The floor of a coater's vacuum chamber, earthed and exposed to argon glow, rests on a steel deck round a 173 mm hole, with six M4 screws from below on a 184 mm circle, the first at 30 degrees. It seals a 165/150 mm glass cylinder on a 150 x 3.5 O-ring, stretched to a bore of 154, which must hold the glass 0.5 mm off the metal under 1 bar, centres a loose 190/180 mm guard tube, and passes a 25.8 mm insulating bush, sealed by a 30 x 2 O-ring, at its axis. Seen from above, in mm from there, it takes from below a 16 mm pump port at (-34, -52) with three M4 screws on a 36 mm circle from 60 degrees, M5 gas fittings at (58, 0) and (56, 30), an M4 earth stud at (-64, 22) and M3 cover screws at x ±44, y -13 and 27; yearly need 200.

A round plate with seals on its axis suits turning, followed by milling and drilling. I take 6061 aluminium and leave it bare, because a coat would insulate the electrode.

The plate is 197 mm across and 13 thick. Under the table's seal groove 11.5 mm remains: 1.24 x 0.1 x (77 / 11.5)² = 5.6 MPa as a solid disc, and the 26 mm hole about doubles that, little for 6061.

The glass stands in a recess 3 mm deep and 168 mm across, which centres it within 1.5 mm. The groove in its floor is 2.1 mm deep; with the glass 0.5 mm up, that squeezes the ring by a quarter. Outside, a rim 2 mm lower carries the guard round a 179 mm spigot.

The screw holes are blind, since many lie under the vacuum. Those of the pump port run partly beneath the recess's 10 mm floor, so they are drilled only 7.9 mm deep.

The model, in CadQuery:

```python
"""Baseplate."""

import math
import cadquery as cq

BASE_D, BASE_T, BASE_RIM, GLASS_SEAT = 197, 13, 11, 10
GLASS_D = 165
GLASS_BORE = 150
GUARD_BORE = 180
BASE_PCD = 184
BASE_TAP = 7.6
GLASS_RECESS, GLASS_LEAD_IN = (GLASS_BORE - 5, GLASS_D + 3), 1.5
PORT, PORT_BORE, PORT_PCD = (-34, -52), 16, 36
PORT_TAP = 6.5  # the pump port's screw holes end well under the glass's recess
ANODE_STUD = (-64, 22)
GAS_PORTS, GAS_BORE = [(58, 0), (56, 30)], 2.5  # argon, air
BARB_THREAD = 5
BARB_TAP = 6
TABLE_HOLE = 26
TABLE_COVER_Y = 7
GLASS_RING = (154, 3.5)
TABLE_RING = (30, 2)
GROOVE = {3.5: (2.1, 5.4), 2.5: (2.15, 3), 2: (1.5, 2.7), 1.5: (1.2, 2)}  # depth and width by cord
TABLE_COVER_SCREWS = [(x, TABLE_COVER_Y + y) for x in (-44, 44) for y in (-20, 20)]
PITCH = {2: 0.4, 3: 0.5, 4: 0.7, 5: 0.8, 6: 1}


def around(diameter, count, start=0):
    """Points evenly spaced on a circle."""
    angles = [math.radians(start + k * 360 / count) for k in range(count)]
    return [(diameter / 2 * math.cos(a), diameter / 2 * math.sin(a)) for a in angles]


def shifted(points, by):
    return [(u + by[0], v + by[1]) for u, v in points]


BASE_SCREWS = around(BASE_PCD, 6, 30)
PORT_SCREWS = around(PORT_PCD, 3, 60)


def turned(*points):
    """A round piece from its half section (radius, z)."""
    return cq.Workplane("XZ").polyline(points).close().revolve(360, (0, 0, 0), (0, 1, 0))


def holes(places, diameter, depth):
    """Holes into the underside."""
    return cq.Workplane("XY").pushPoints(places).circle(diameter / 2).extrude(depth)


def tapped(places, size, depth):
    """Blind metric threads, drilled two pitches deeper."""
    return holes(places, size, depth).union(holes(places, size - PITCH[size], depth + 2 * PITCH[size]))


def face_groove(ring, z):
    """An O-ring's groove in the face at z, sunk downward. The ring hugs its inner wall."""
    depth, width = GROOVE[ring[1]]
    return cq.Workplane("XY", origin=(0, 0, z)).circle(ring[0] / 2 + width).circle(ring[0] / 2).extrude(-depth)


rim, spigot, hole = BASE_D / 2, GUARD_BORE / 2 - 0.5, TABLE_HOLE / 2
inner, outer = (d / 2 for d in GLASS_RECESS)

result = (
    turned((hole, 0.5), (hole + 0.5, 0), (rim - 0.5, 0), (rim, 0.5), (rim, BASE_RIM - 1), (rim - 1, BASE_RIM), (spigot, BASE_RIM),
           (spigot, BASE_T - 0.5), (spigot - 0.5, BASE_T), (hole + 0.5, BASE_T), (hole, BASE_T - 0.5))
    .cut(turned((inner, GLASS_SEAT), (outer, GLASS_SEAT), (outer, BASE_T - GLASS_LEAD_IN), (outer + GLASS_LEAD_IN, BASE_T),
                (inner - 0.5, BASE_T), (inner, BASE_T - 0.5)))
    .cut(face_groove(GLASS_RING, GLASS_SEAT))
    .cut(face_groove(TABLE_RING, BASE_T))
    .cut(holes([PORT], PORT_BORE, BASE_T))
    .cut(holes(GAS_PORTS, GAS_BORE, BASE_T))
    .cut(tapped(GAS_PORTS, BARB_THREAD, BARB_TAP))
    .cut(tapped([*BASE_SCREWS, ANODE_STUD], 4, BASE_TAP))
    .cut(tapped(shifted(PORT_SCREWS, PORT), 4, PORT_TAP))
    .cut(tapped(TABLE_COVER_SCREWS, 3, BARB_TAP))
)
```
